A robot arm stands on a welded drum, 760 mm outside and 740 mm inside, and this plate joins the two. Measured from the drum's axis, the arm's four foot pads are centred at (±317.5, ±282.5) mm and reach 76 mm from their centres. Eight M20 bolts come down through them at (±345, ±255) and (±300, ±300) mm. The pads must sit on one plane after the plate is joined to the drum. An emergency stop tilts the arm with 45 kN m in any direction. The plate must stay within 1,250 mm square. It stands indoors, and we need 400 a year.

The bolts sit on a circle of about 853 mm, outside the drum, so the plate works as a short bracket. The worst bolt pulls 4 × 45 / (8 × 0.853) = 26 kN. Two bolts together bend a 158 mm width, 47 mm out from the drum; with 33 mm left under the pads that makes 2 × 26,000 × 47 / 28,700 = 85 MPa, easy for S235.

I start from 35 mm plate, plasma-cut. The bolts screw into threads tapped right through, so nobody has to hold nuts under the overhang. Welding will pull the plate out of flat, so four round lands, 170 mm across and 2 mm deep, are milled afterwards. Only the lands are milled, not the whole face. Four 9 mm holes clamp the work for that cut.

The outline is 1,060 mm across with its corners cut off by 250 mm, which saves 34 kg against a square. A 420 mm hole in the middle, where nothing bears, saves another 38 kg.

CAD program (FreeCAD, mm):

```python
"""Top plate."""

import math

import FreeCAD as App
import Part
from FreeCAD import Vector

CLAMP_HOLE = 9  # for the screws that clamp the work while its lands are milled
TOP_PLATE_HALF, TOP_PLATE_CORNER, TOP_PLATE_T, RISER_HOLE = 530, 250, 35, 420
LAND_D, LAND_DEEP = 170, 2  # under the feet, milled after welding
FOOT_LENGTH = 770
FOOT_WIDTH = 700


def polar(radius, angle):
    return radius * math.cos(math.radians(angle)), radius * math.sin(math.radians(angle))


def circle_of(pcd, count, first=0):
    return [polar(pcd / 2, first + 360 * k / count) for k in range(count)]


def grid(us, vs):
    return [(u, v) for u in us for v in vs]


def octagon(u0, u1, v0, v1, cut):
    spots = [(u0 + cut, v0), (u1 - cut, v0), (u1, v0 + cut), (u1, v1 - cut), (u1 - cut, v1), (u0 + cut, v1), (u0, v1 - cut), (u0, v0 + cut)]
    return Part.Face(Part.makePolygon([Vector(u, v, 0) for u, v in spots + spots[:1]]))


def drill(spots, d, floor=0):
    """Cylinders from the floor up to the top of the plate."""
    return [Part.makeCylinder(d / 2, TOP_PLATE_T - floor, Vector(u, v, floor)) for u, v in spots]


FOOT_BOLTS = [(a * u, b * v) for a, b in grid((-1, 1), (-1, 1)) for u, v in ((345, 255), (300, 300))]
FOOT_PADS = [(*sorted((a * 250, a * FOOT_LENGTH / 2)), *sorted((b * 215, b * FOOT_WIDTH / 2))) for a, b in grid((-1, 1), (-1, 1))]
RISER_TAPS = drill(FOOT_BOLTS, 20)
RISER_CLAMPING = drill(circle_of(540, 4, 45), CLAMP_HOLE)
RISER_LANDS = drill([((u0 + u1) / 2, (v0 + v1) / 2) for u0, u1, v0, v1 in FOOT_PADS], LAND_D, TOP_PLATE_T - LAND_DEEP)

part = octagon(-TOP_PLATE_HALF, TOP_PLATE_HALF, -TOP_PLATE_HALF, TOP_PLATE_HALF, TOP_PLATE_CORNER).extrude(Vector(0, 0, TOP_PLATE_T))
part = part.makeFillet(20, [e for e in part.Edges if e.BoundBox.ZLength > TOP_PLATE_T / 2])
part = part.cut(Part.makeCylinder(RISER_HOLE / 2, TOP_PLATE_T))
part = part.cut(RISER_LANDS)
part = part.cut(RISER_TAPS + RISER_CLAMPING)

result = part
Part.show(result)
```
